- Holds down the free ball on which a small robot's tail rolls, and takes its load.
- Ball: solid acetal, 35 mm. Measure everything from its centre.
- Posts: two, at ±25 sideways, tops 18.9 mm up; 2.9 mm screws from above.
- Housing: the ball sits in a socket that widens upward at 8 degrees, with a radius of 18.6 mm at 5.5 mm up. The housing's lip keeps the ball from falling out.
- Load: 3 N upward in driving, 45 N when a pet leans on the tail.
- The ball must turn freely every way, and it brings in hair and dust, which must not reach the electronics above.
- 20,000 a year.

The ball slides on this part whenever the robot moves, so it is moulded in nylon, which runs well on acetal without grease.

Six ribs touch the ball between 18 and 27 degrees from its top. That near the top, the contact force is only about 8 per cent more than the load; at 60 degrees it would double, and the drag with it. The ribs are 1.6 mm wide and share roughly 26 mm² of contact, so 45 N gives under 2 MPa. Dust can fall between them.

The plate above is closed and 3.2 mm thick. Over the 50 mm between screws, 45 N bends it to about 9 MPa, leaving the ribs out of account.

A skirt hangs from the plate to 5.5 mm above the ball's centre. Its foot stands about 0.5 mm off the ball and 0.3 mm inside the socket, which leaves hair little way in. Everything draws in one direction, so the mould needs no slide.

The model, in build123d:

```python
"""Caster cap."""

import functools
import math
from build123d import *

CLEAR = 3.3
BALL_D = 35
CAP_X, CAP_Z, CAP_T, CAP_SKIRT = 25, 36.4, 3.2, 23
CAP_BEARS = (18, 27)  # its ribs touch the ball between these angles from the top
SIDES = (1, -1)


def tan(degrees):
    return math.tan(math.radians(degrees))


def polar(r, degrees):
    return r * math.cos(math.radians(degrees)), r * math.sin(math.radians(degrees))


def peg(tip, root, d, draft=0.8):
    """A round boss or core pin, d across at its tip, that widens toward its root."""
    way = Vector(root) - Vector(tip)
    plane = Plane(tip, z_dir=way)
    return Solid.make_cone(d / 2, d / 2 + way.length * tan(draft), way.length, plane) if draft else Solid.make_cylinder(d / 2, way.length, plane)


def post(x, y, tip, root, d, draft=0.8):
    return peg((x, y, tip), (x, y, root), d, draft)


def block(u, v, tip, root, draft=0.6, radius=0, plane=Plane.XY):
    """A rib or pocket that spans u and v at its tip and widens toward its root."""
    wires = []
    for level in (tip, root):
        grow = abs(level - tip) * tan(draft)
        with BuildSketch(plane.offset(level)) as outline:
            with Locations((sum(u) / 2, sum(v) / 2)):
                size = abs(u[1] - u[0]) + 2 * grow, abs(v[1] - v[0]) + 2 * grow
                RectangleRounded(*size, radius + grow) if radius else Rectangle(*size)
        wires.append(outline.sketch.wire())
    return Solid.make_loft(wires, ruled=True)


def turned(*profile, at=(0, 0, 0)):
    """A ring about the upright through at, from its section (r, z)."""
    return Solid.revolve(Face(Wire.make_polygon([(r, 0, z) for r, z in profile])), 360, Axis.Z).moved(Location(at))


@functools.cache
def make_caster_cap():
    """Six ribs carry the tail on the ball, near its top. The skirt stands close round it, and shuts the socket off from the body. z = 0 is the ball's lowest point, 17.5 mm under its centre."""
    r = BALL_D / 2
    (_, inner), (high, _) = (polar(r, angle) for angle in CAP_BEARS)
    with BuildPart() as cap:
        with BuildSketch(Plane.XY.offset(CAP_Z)):
            Circle(r + 1.3)
            SlotOverall(2 * CAP_X + 11, 16)
        extrude(amount=CAP_T, taper=-1)
        add([post(s * CAP_X, 0, CAP_Z + CAP_T, CAP_Z, CLEAR + 0.2) for s in SIDES], mode=Mode.SUBTRACT)
        add(turned((r - 0.4, CAP_SKIRT), (r + 0.8, CAP_SKIRT), (r + 1, CAP_Z), (r - 0.6, CAP_Z)))
        with PolarLocations(0, 6, 90):
            add(block((inner, r), (-0.8, 0.8), r + high, CAP_Z, 1))
        with Locations((0, 0, BALL_D / 2)):
            Sphere(BALL_D / 2 + 0.04, mode=Mode.SUBTRACT)
    return cap.part


result = make_caster_cap()
```
